At the tip of each quadcopter arm, one plate carries the motor and a second, which should be the same piece, closes the arm from below. Take the motor's axis as datum, u along the arm and v across.
- Motors: 22xx outrunners, 28 mm across, with M3 holes in opposite pairs on 16 and 19 mm. The shaft's end and clip, up to 8 mm across, stick out below.
- The motor can be turned to suit, but its foot must lie flat.
- The arm's two sides, 1.5 mm thick, enter with 10 mm tabs, 1.3 mm high, at u ±9.5, v ±11.25.
- Four 5 mm pillars with M3 button screws join both plates at u ±17, v ±7.7.
- Thrust is 12 N.
- Needed: 16,000 a year, at low cost.

Thrust lifts the upper plate against the pillars, 34 mm apart along the arm: at most 12 × 34 / 4 = 102 N·mm. Beside the motor's screws about 17 mm of width is left, which in 1.5 mm sheet gives at most 16 MPa. Phenolic laminate of that thickness is therefore enough, and its 1.5 mm also hides the 1.3 mm tabs below the motor's foot.

The outline of 42 x 29 mm leaves about 2.4 mm outside the tab slots and the pillar screws. Both ends are hollowed by 2 mm.

Four slots at 45° to the arm, 3.2 mm wide, take screws on 16 or 19 mm, so the motor can go on in any quarter turn. The 9 mm bore clears the shaft's clip. Two vents lie along the arm's line.

The plate is symmetrical about both axes, so one routed piece serves above and below, either way up.

The model, in CadQuery:

```python
"""Motor plate."""

import cadquery as cq

SHEET = 1.5
M3_HOLE = 3.2
CORNER_R = 1  # usual inside corner of a routed plate
TAB_SLOT_W = 1.6
TAB_PLAY = 0.1
ARM_INSIDE = 21
SIDE_AT = (ARM_INSIDE + SHEET) / 2
TIP_TABS, TIP_TAB = (-9.5, 9.5), 10  # from the motor's axis
MOTOR_PLATE, MOTOR_PLATE_R = (42, 29), 3
MOTOR_PATTERN, MOTOR_BORE = (16, 19), 9
END_HOLLOW, END_HOLLOW_R = 2, 11
TIP_STANDOFFS = (34, 15.4)
VENT = ((6, 0), (15, -5), (15, 5))
SIDES = (-1, 1)


def tab_slot_length(tab):
    """Overall length of a round-ended slot that takes a square tab."""
    return tab + TAB_PLAY + TAB_SLOT_W - (TAB_SLOT_W**2 - SHEET**2) ** 0.5


length, width = MOTOR_PLATE
vent = cq.Workplane("XY").polyline(VENT).close().extrude(SHEET).edges("|Z").fillet(CORNER_R)

plate = (
    cq.Workplane("XY")
    .rect(length, width)
    .extrude(SHEET)
    .polarArray(length / 2 - END_HOLLOW + END_HOLLOW_R, 0, 360, 2)
    .circle(END_HOLLOW_R)
    .cutBlind(SHEET)
    .edges("|Z")
    .fillet(MOTOR_PLATE_R)
)
plate = (
    plate.faces(">Z")
    .workplane(origin=(0, 0, 0))
    .hole(MOTOR_BORE)
    .polarArray(sum(MOTOR_PATTERN) / 4, 45, 360, 4)
    .slot2D((MOTOR_PATTERN[1] - MOTOR_PATTERN[0]) / 2 + M3_HOLE, M3_HOLE)
    .cutThruAll()
    .pushPoints([(u, side * SIDE_AT) for u in TIP_TABS for side in SIDES])
    .slot2D(tab_slot_length(TIP_TAB), TAB_SLOT_W)
    .cutThruAll()
    .rarray(*TIP_STANDOFFS, 2, 2)
    .hole(M3_HOLE)
    .cut(vent)
    .cut(vent.rotate((0, 0, 0), (0, 0, 1), 180))
)

result = plate
```
